A drone's folding arm is held up by this hook until a thumb frees it. Measure from its pivot, a 4 mm dowel across an 8.2 mm wide slot, with x outward and z up. The arm's 4 mm catch pin rests at x 18.5, z 0.5, give or take 0.12 mm for tolerance and wear, and swings away about an axis at 21, −33. The slot's floor lies at z −4.5 and its outer wall at x 31. A 5.5 mm spring at x −13.5 pushes up, its top at z 7.5. A 4 mm safety pin crosses at 23.5, 14.5. The catch pin pulls outward with 95 N at rest and about 2 kN in a hard landing. Sixteen degrees of thumb travel must free it, outdoors and in dew. We need 900 a year.

The piece is a rocker: thumb pad and spring seat inboard, hook outboard, all one profile 8 mm thick, so hook and pivot are milled in one set-up.

The hook's face is an arc of 20.7 mm radius, centred 2 mm below the pivot. As the spring turns it down, it tightens on the catch pin; 3.5° either way takes up 2 × sin 3.5° = 0.12 mm. The wedge angle is about 5.5°, so it holds while friction stays above 0.1. If it creeps, its top meets the safety pin after 1.5 mm, with the hook still engaged.

Over the throat the neck is 7.2 mm deep. At 2 kN, pulling 7 mm off its middle, tension and bending add up to about 240 MPa. That leaves 6061 little margin, so it is 7075. A ramp under the nose lets the rising arm lift the hook, and a heel meets the slot's floor at 16°.

The part in FreeCAD (millimetres):

```python
"""Latch. A rocker about its pivot: thumb pad and spring inboard, hook with a lead-in ramp outboard.
Shut, it wedges on the catch pin. Its heel stops the thumb, and its toe the spring while the arm is folded."""

import FreeCAD as App
import Part
from FreeCAD import Vector
from math import cos, hypot, radians, sin, tan

LATCH_AT = (-21, 17)
LATCH_W = 8
LATCH_FLOOR = 12.5
LATCH_LIFT = 16
LATCH_TAIL, LATCH_TAIL_Z, LATCH_TOP, LATCH_HEEL, LATCH_TOE = 23, 6, 11, 7, 11.5
HOOK_ECCENTRIC, LATCH_TAKE_UP = 2, 3.5
THROAT_PLAY = 1.3
DOWEL_D = 4
CATCH_AT = (-2.5, 17.5)
SPRING_X = -34.5
SPRING_SEAT = 1.5


def outline(points):
    """A polygon whose corners are (x, z) or (x, z, radius)."""
    corners = [Vector(p[0], -LATCH_W / 2, p[1]) for p in points]
    bends = []
    for i, p in enumerate(points):
        corner = corners[i]
        if len(p) > 2:
            before = (corners[i - 1] - corner).normalize()
            after = (corners[(i + 1) % len(corners)] - corner).normalize()
            half = before.getAngle(after) / 2
            start = corner + before * (p[2] / tan(half))
            middle = corner + (before + after).normalize() * (p[2] / sin(half) - p[2])
            end = corner + after * (p[2] / tan(half))
            bends.append((start, middle, end))
        else:
            bends.append((corner,))
    edges = []
    for i, bend in enumerate(bends):
        edges.append(Part.LineSegment(bends[i - 1][-1], bend[0]).toShape())
        if len(bend) > 1:
            edges.append(Part.Arc(*bend).toShape())
    return Part.Face(Part.Wire(edges))


catch_x, catch_z = CATCH_AT[0] - LATCH_AT[0], CATCH_AT[1] - LATCH_AT[1]
hook_r, roof = hypot(catch_x, catch_z + HOOK_ECCENTRIC) + DOWEL_D / 2, catch_z + DOWEL_D / 2 + THROAT_PLAY
meets_floor = lambda reach, turn: (LATCH_FLOOR - LATCH_AT[1] + reach * sin(radians(turn))) / cos(radians(turn))
toe, heel = meets_floor(LATCH_TOE, LATCH_TAKE_UP), meets_floor(LATCH_HEEL, LATCH_LIFT)
pad = LATCH_TAIL_Z + 5.5
width = Vector(0, LATCH_W, 0)

throat = outline([(LATCH_TOE, toe), (hook_r, toe), (hook_r + 1, roof), (15, roof, 3)]).extrude(width)
throat = throat.common(Part.makeCylinder(hook_r, LATCH_W, Vector(0, LATCH_W / 2, -HOOK_ECCENTRIC), Vector(0, -1, 0))).Solids[0]
corner = min(throat.Edges, key=lambda e: e.CenterOfMass.distanceToPoint(Vector(hook_r, 0, roof)))
throat = throat.makeFillet(1.7, [corner])

part = outline([(-LATCH_TAIL, LATCH_TAIL_Z, 1), (-LATCH_TAIL, pad, 2.5), (-10, pad, 6), (0, LATCH_TOP, 6), (30, LATCH_TOP, 1.2), (30, 4.5), (22.5, -2.2),
                (catch_x, -2.2), (LATCH_TOE, toe), (-2, -4, 3), (-LATCH_HEEL, heel), (-LATCH_HEEL - 1, LATCH_TAIL_Z, 1.7)]).extrude(width)
part = part.cut(throat)
part = part.cut(Part.makeCylinder((DOWEL_D + 0.03) / 2, LATCH_W + 2, Vector(0, -LATCH_W / 2 - 1, 0), Vector(0, 1, 0)))
part = part.cut(Part.makeCylinder(3, SPRING_SEAT, Vector(SPRING_X - LATCH_AT[0], 0, LATCH_TAIL_Z)))

result = part.removeSplitter()
Part.show(result)
```
